Winding wire must not touch the stator of a small stepper motor, and this part covers the rear half of it. From the stator's end face and axis: the stack is 33 mm deep, and a matching part comes from the far end. Eight slots lie between poles 5.5 mm wide; each reaches from a shoe 19.8 mm from the axis to a floor 24.6 mm out and opens inward through a 1.9 mm mouth. Each pole gets 30 turns of 0.53 mm wire under tension, standing 4 mm high at the end. A 1 mm circuit board lies over them, with 1.5 mm holes 24.3 mm from the axis at 22.5° and 157.5°. The end cap leaves an octagon 25.4 mm to each flat and 8.5 mm deep, and its inner ring is 36.7 mm across. Windings may reach 130 °C. 10,000 a year.

Slot liners, winding former and board support are moulded as one piece, so one push covers all eight slots. PA6-GF30 is stiff enough to hold its walls against the wire's pull and suits hot windings.

- **Liners:** 0.85 mm thick and 16.3 mm long. Two insulators cover 32.6 of the 33 mm, so they can't meet and hold each other off the stack. They have 0.05 mm of room at the root and 0.5° of draft.
- **End turns:** they lie on a 0.9 mm plate between an outer wall and eight inner tabs, which keep loose wire off the rotor. The plate's bore is 36.8 mm, just over the cap's ring.
- **Height:** 5.6 mm, so the board lies 0.7 mm above the 4 mm end turns.
- **Board:** pillars carry it. Two 1.4 mm posts pass through and are heat-staked to 2.6 mm heads, which needs no screws. The program draws them staked; they are moulded straight and stand 3.1 mm above the pillars, 1 mm for the board and 2.1 mm to form the 0.6 mm head. The top is at 7.2 mm, inside the cap's 8.5 mm.

CAD program (CadQuery, mm):

```python
"""Rear insulator, drawn as staked: its two posts pass through the board and end in heads. They are moulded straight, 3.1 high."""

from math import cos, pi, radians, sin, tan
import cadquery as cq

cavity_r = 4
poles = 8
pole_w = 5.5
yoke_flat, shoe_back, slot_mouth, slot_r = 24.6, 19.8, 1.9, 1.2
liner_t, liner_gap, liner_l, liner_draft = 0.85, 0.05, 16.3, 0.5
plate_t, plate_bore, former_flat, former_h = 0.9, 36.8, 24.9, 5.6
tab_at, tab_t, tab_w = 19.4, 1, 7
fin_w, fin_from = 2.2, 23.2
pillar_l, pillar_w = 3, 2
post_d = 1.4
post_head_d = 2.6
post_head_h = 0.6
post_r = 24.3
post_angles = (22.5, 157.5)
board_t = 1
rotor_d = 35
air_gap = 0.1
pole_angles = [360 * k / poles for k in range(poles)]
stator_bore = rotor_d + 2 * air_gap


def polar(r, angle):
    return r * cos(radians(angle)), r * sin(radians(angle))


def turned(point, angle):
    c, s = polar(1, angle)
    return point[0] * c - point[1] * s, point[0] * s + point[1] * c


post_points = [polar(post_r, a) for a in post_angles]


def rounded(corners):
    """A polygon of corners (x, y, radius)."""
    outline = cq.Sketch().face(cq.Wire.makePolygon([cq.Vector(*c[:2]) for c in corners], close=True))
    for r in sorted({c[2] for c in corners}):
        wanted = [cq.Vector(*c[:2]) for c in corners if c[2] == r]
        outline = (
            outline.reset()
            .vertices()
            .filter(lambda v: any((v.Center() - w).Length < 1e-5 for w in wanted))
            .fillet(r)
        )
    return outline.reset()


def drafted(outline, height, origin=(0, 0, 0)):
    """A sketch parallel to XY, extruded up or down and narrowed on the way by the draft angle."""
    return cq.Workplane("XY", origin=origin).placeSketch(outline).extrude(height, taper=liner_draft)


def octagon(flat, r):
    return rounded([(*polar(flat / cos(pi / poles), a + 180 / poles), r) for a in pole_angles])


def slot_side(inset=0.0):
    """Three corners of the winding slot that lies on +x: at the shoe, at the pole's root and on the slot's middle."""
    half = 180 / poles
    v, u = pole_w / 2 + inset, yoke_flat - inset
    shoe = (shoe_back + inset - v * sin(radians(half))) / cos(radians(half))
    return turned((shoe, v), -half), turned((u, v), -half), (u / cos(radians(half)), 0)


def mirrored(side):
    """A corner list below the x axis, closed by its mirror image."""
    return side + [(c[0], -c[1], *c[2:]) for c in side[::-1] if abs(c[1]) > 1e-9]


def liner_corners():
    return mirrored([(*c, slot_r) for c in slot_side(liner_gap)])


def liner_room_corners():
    """Inside of a slot liner, open at the mouth, with the fin that parts the two coils."""
    shoe, root, middle = slot_side(liner_gap + liner_t)
    mouth, fin_root = slot_mouth / 2 + liner_gap, middle[0] - fin_w / 2 * tan(pi / poles)
    return mirrored([(stator_bore / 2, -mouth, 0.3), (shoe[0], -mouth, 0.3), (*shoe, 0.5), (*root, 0.5), (fin_root, -fin_w / 2, 0.3), (fin_from, -fin_w / 2, 0.8)])


slot_angles = [a + 180 / poles for a in pole_angles]


def about_z(body, angle):
    return body.rotate((0, 0, 0), (0, 0, 1), angle)


def make_front_insulator():
    """Lies on the stack's end at z = 0."""
    inside = rounded(liner_room_corners())
    room = drafted(inside, -liner_l).union(cq.Workplane("XY").placeSketch(inside).extrude(plate_t))
    liner = drafted(rounded(liner_corners()), -liner_l)

    former = (
        drafted(octagon(former_flat, cavity_r), former_h)
        .cut(drafted(octagon(yoke_flat - liner_gap - liner_t + 0.1, 1), plate_t - former_h, (0, 0, former_h)))
        .cut(cq.Workplane("XY").circle(plate_bore / 2).extrude(former_h))
    )
    for a in slot_angles:
        former = former.union(about_z(liner, a))
    for a in slot_angles:
        former = former.cut(about_z(room, a))

    # Tabs keep the end turns off the rotor; pillars on the fins carry the board
    tab = drafted(
        cq.Sketch().rect(tab_t, tab_w).vertices().fillet(0.3).reset(),
        former_h - plate_t,
        (tab_at, 0, plate_t),
    )
    pillar = drafted(
        cq.Sketch().rect(pillar_l, pillar_w).vertices().fillet(0.7).reset(),
        former_h - plate_t,
        (fin_from + (pillar_l + fin_w - pillar_w) / 2, 0, plate_t),
    )
    for a in pole_angles:
        former = former.union(about_z(tab, a))
    for a in slot_angles:
        former = former.union(about_z(pillar, a))
    return former


def insulator_with_posts(post_h):
    posts = cq.Workplane("XY", origin=(0, 0, former_h)).pushPoints(post_points).circle(post_d / 2).extrude(post_h)
    return make_front_insulator().union(posts)


heads = (
    cq.Workplane("XY", origin=(0, 0, former_h + board_t))
    .pushPoints(post_points)
    .circle(post_head_d / 2)
    .extrude(post_head_h)
)

result = insulator_with_posts(board_t).union(heads)
```
